This part holds two diametrically magnetised discs, about 0.8 mWb together, and leads their flux to a steel shoe on each y side. When the upper disc is turned to oppose the lower, no flux may leave. Heights are in mm from the shoes' contact faces.
- Lower disc: Ø29.9, from 6.5 to 17.8, on a 0.5 thick closing disc of Ø29.8; keyed by a 3 mm pin at y −15.4.
- Upper disc: Ø29.2, turning, from 18.9 to 32.6.
- Bearing cap on top at 38.1: Ø29.96 pilot, 5 deep; M2.5 screws at x ±12, y ±14.2; 2 mm dowel at (13.3, 10.9).
- Shoes: seats at y ±18, M3 screws at x ±12, height 13; their feet reach under the housing at height 5. Plain shoes can take their place, set by 3 mm dowels at x −12, −7 and 12, height 8.
- Guard plates at x ±15.5.
- Aluminium neck from 25.1 up: socket 31.1 × 38.1; at height 33, an M4 screw at x 7.5 and a 3 mm pin at x −7.5 on the +y side, reversed on −y.
- Load: 553 N pull, 177 N sideways. 200 a year.

Flux has to pass easily towards the shoes and hardly at all round the sides. Low-carbon S235 does the first. For the second, the block is 31 mm wide round a 30 mm bore, which leaves two 0.5 mm webs. They saturate at about 2 T and short 2 × 0.5 × 32 mm × 2 T = 0.06 mWb, 8 % of the flux, yet still hold the two poles together as one piece.

Under the bore a 1 mm thick ledge carries the closing disc. The opening inside it is 28 × 25 mm, so little steel reaches across beneath the magnet. The key pin's hole breaks into the bore, and the pin stands 1.1 mm proud to catch the disc's groove.

The 31 × 46 mm collar between 17.1 and 25.1 is the shoulder that the neck sits on. Everything is milled from solid, with the bore last, because the webs would flex under any later cut. Nickel plating keeps rust off. Each shoe seat also has three 3 mm dowel holes.

The part in build123d (millimetres):

```python
"""Magnet housing. Two thick poles joined by 0.5 mm webs, which saturate. Its heights count from the pole faces."""

from build123d import *

PITCH = {2: 0.4, 2.5: 0.45, 3: 0.5, 4: 0.7, 6: 1}
LEAD_IN, PRESS, REAM_ROOM = 0.3, 0.02, 0.6
NOSE_W, NOSE_L = 31, 46
SHOE_T = 5
FOOT_H = 5
SHOE_SCREW_X, SHOE_SCREW_Z = 12, 13
SEAT_L, SEAT_TOP, COLLAR_CHAMFER = NOSE_L - 2 * SHOE_T, 17.1, 1
BODY_Z = 25.1
HOUSING_TOP, HOUSING_R, TENON_L, WEB_BREAK = 38.1, 4.5, 38, 0.1  # the tenon that enters the neck
BORE_D, MOUTH_W, MOUTH_L, LEDGE_H = 30, 28, 25, 1
SHOE_THREAD = 5
SEAT_DOWEL_D, SEAT_DOWEL_DEPTH, SEAT_DOWEL_Z, SEAT_DOWEL_XS = 3, 3.2, 8, (-12, -7, 12)  # for plain shoes
CROSS_X = 7.5
CROSS_Z = 33
CROSS_PIN_D = 3
CROSS_THREAD, CROSS_PIN_DEPTH = 8, 4.3  # the hollow pins end short of the magnet bore
STACK_X, STACK_Y, STACK_THREAD = 12, 14.2, 7
KEY_AT, KEY_D, KEY_L = (0, -15.4), 3, 10  # a pin in the north pole's wall keys the fixed magnet
CLOCK_AT = (13.3, 10.9)
CLOCK_D = 2
CLOCK_DEPTH = 4
DOWEL_SLIP = 0.03


def corners(x, y):
    return [(x, y), (-x, y), (-x, -y), (x, -y)]


DISC_Z = FOOT_H + LEDGE_H
STACK_SCREWS = corners(STACK_X, STACK_Y)
ABOVE = (Align.CENTER, Align.CENTER, Align.MIN)
BELOW = (Align.CENTER, Align.CENTER, Align.MAX)


def pole_face(side, x, y, z):
    """A plane that looks out of the north (-1) or south (1) side, y from the axis."""
    return Plane((x, side * y, z), x_dir=(-side, 0, 0), z_dir=(0, side, 0))


def at_height(points, z):
    return [Pos(x, y, z) for x, y in points]


def blind(d, depth):
    Cylinder(d / 2, depth, align=BELOW, mode=Mode.SUBTRACT)


def core_depth(d, thread):
    return thread + 2 * PITCH[d]


def tapped(d, thread):
    blind(d, thread)
    blind(d - PITCH[d], core_depth(d, thread))


def reamed(d, depth):
    """A blind dowel hole, with the pilot drill's room under the reamer."""
    blind(d, depth)
    blind(round(d - 0.2, 1), depth + REAM_ROOM)


def sink(d):
    Cone(0, d / 2, d / 2, align=BELOW, mode=Mode.SUBTRACT)


def slab(width, length, radius, x=0):
    with BuildSketch() as outline:
        with Locations((x, 0)):
            RectangleRounded(width, length, radius)
    return outline.sketch


def collar_outline():
    with BuildSketch() as outline:
        Rectangle(NOSE_W, NOSE_L)
        chamfer(outline.vertices(), COLLAR_CHAMFER)
    return outline.sketch


def mouth_outline():
    """The opening under the bore; it leaves a narrow ledge at the webs and a wider one at the poles."""
    with BuildSketch() as outline:
        SlotOverall(MOUTH_W, MOUTH_L)
    return outline.sketch


with BuildPart() as housing:
    with Locations((0, 0, FOOT_H)):
        Box(NOSE_W, SEAT_L, SEAT_TOP - FOOT_H, align=ABOVE)
    extrude(Plane.XY.offset(SEAT_TOP) * collar_outline(), BODY_Z - SEAT_TOP)
    extrude(Plane.XY.offset(BODY_Z) * slab(NOSE_W, TENON_L, HOUSING_R), HOUSING_TOP - BODY_Z)
    chamfer(housing.faces().sort_by(Axis.Z)[-1].edges(), WEB_BREAK)
    with Locations((0, 0, HOUSING_TOP)):
        blind(BORE_D, HOUSING_TOP - DISC_Z)
    extrude(mouth_outline(), DISC_Z, dir=(0, 0, 1), mode=Mode.SUBTRACT)
    with Locations(Pos(*KEY_AT, FOOT_H) * Rot(180, 0, 0)):
        reamed(KEY_D - PRESS, KEY_L)
        sink(KEY_D + 2 * LEAD_IN)
    with Locations((*CLOCK_AT, HOUSING_TOP)):
        reamed(CLOCK_D + DOWEL_SLIP, CLOCK_DEPTH)
        sink(CLOCK_D + 2 * LEAD_IN)
    with Locations(*at_height(STACK_SCREWS, HOUSING_TOP)):
        tapped(2.5, STACK_THREAD)
    for side in (-1, 1):
        with Locations(*[pole_face(side, x, SEAT_L / 2, SHOE_SCREW_Z) for x in (-SHOE_SCREW_X, SHOE_SCREW_X)]):
            tapped(3, SHOE_THREAD)
        with Locations(*[pole_face(side, x, SEAT_L / 2, SEAT_DOWEL_Z) for x in SEAT_DOWEL_XS]):
            blind(SEAT_DOWEL_D, SEAT_DOWEL_DEPTH)
        with Locations(pole_face(side, side * CROSS_X, TENON_L / 2, CROSS_Z)):
            blind(4, CROSS_THREAD)
        with Locations(pole_face(side, -side * CROSS_X, TENON_L / 2, CROSS_Z)):
            blind(CROSS_PIN_D, CROSS_PIN_DEPTH)

result = housing.part
```
